Two of these clamp a pressure cooker's lid to its pot, so we need 200,000 a year. Each slides radially, and a catch holds it open after 9.3 mm. Open, it must clear the pot's rim by at least 1 mm everywhere.

Heights are from the top of the lid's middle, radii from the pot's axis, jaw shut:
- lid: edge band's top at -9, skirt 122 mm in radius;
- pot rim: 116.4 mm in outer radius, underside at -28.5, bearing near 113.6 mm;
- arm that moves the jaw: a 28 mm wide strip, underside at -6.3, ending at 118 mm.

At 150 kPa the lid lifts with 6.4 kN, shared by the two. The arm must not carry any of it. Steam, salt and polish matter; the jaw is in full view.

Lid and rim have to be tied together directly, so the jaw is a curved channel: one flange over the lid's band, one hook under the rim, and a web between them that takes the lift. The arm is welded on top and only moves it.

The jaw is drawn from 2.5 mm 304, trimmed and polished. Over 90° the rim gives 178 mm of bearing: 3200 / 178 = 18 N/mm, and with 10.7 mm to the web's middle, bending is 18 × 10.7 × 6 / 2.5² = 185 MPa. The ends will be loaded harder, which a water test must check.

Inside, the channel leaves 0.2 mm over the lid and 0.5 mm under the rim, so it slides freely. The hook reaches 4.4 mm in from the rim's edge. Open, its ends clear by about 2.5 mm; at 120° of span they would clear by only about 0.8 mm.

The part in FreeCAD (millimetres):

```python
"""Jaw. Its hook reaches 4.4 mm under the rim, and clears it by 2.5 mm when the catch holds it open."""

import math

import FreeCAD as App
import Part
from FreeCAD import Vector

JAW_R = 125.5
JAW_T = 2.5
JAW_SPAN = 90
JAW_TOP = -6.3
JAW_LOW = -31.5
JAW_IN = 112

bend = 2 * JAW_T  # outer radius of the bends
inner_bend = bend - JAW_T


def channel(r, low, top, radius):
    """Edges of a U in the XZ plane, open towards the axis, with rounded corners."""
    k = radius * (1 - math.sqrt(0.5))
    a = Vector(JAW_IN, 0, low)
    b = Vector(r - radius, 0, low)
    c = Vector(r, 0, low + radius)
    d = Vector(r, 0, top - radius)
    e = Vector(r - radius, 0, top)
    f = Vector(JAW_IN, 0, top)
    return [
        Part.makeLine(a, b),
        Part.Arc(b, Vector(r - k, 0, low + k), c).toShape(),
        Part.makeLine(c, d),
        Part.Arc(d, Vector(r - k, 0, top - k), e).toShape(),
        Part.makeLine(e, f),
    ]


edges = channel(JAW_R, JAW_LOW, JAW_TOP, bend)
edges += channel(JAW_R - JAW_T, JAW_LOW + JAW_T, JAW_TOP - JAW_T, inner_bend)
edges += [
    Part.makeLine(Vector(JAW_IN, 0, JAW_LOW), Vector(JAW_IN, 0, JAW_LOW + JAW_T)),
    Part.makeLine(Vector(JAW_IN, 0, JAW_TOP - JAW_T), Vector(JAW_IN, 0, JAW_TOP)),
]
profile = Part.Face(Part.Wire(Part.sortEdges(edges)[0]))
profile.rotate(Vector(0, 0, 0), Vector(0, 0, 1), 90 - JAW_SPAN / 2)
jaw = profile.revolve(Vector(0, 0, 0), Vector(0, 0, 1), JAW_SPAN)

# round the inner corners at both ends of the lips
corners = [
    e
    for e in jaw.Edges
    if isinstance(e.Curve, Part.Line)
    and math.hypot(e.CenterOfMass.x, e.CenterOfMass.y) < JAW_IN + 0.01
]
jaw = jaw.makeFillet(4, corners)

result = jaw
Part.show(result)
```
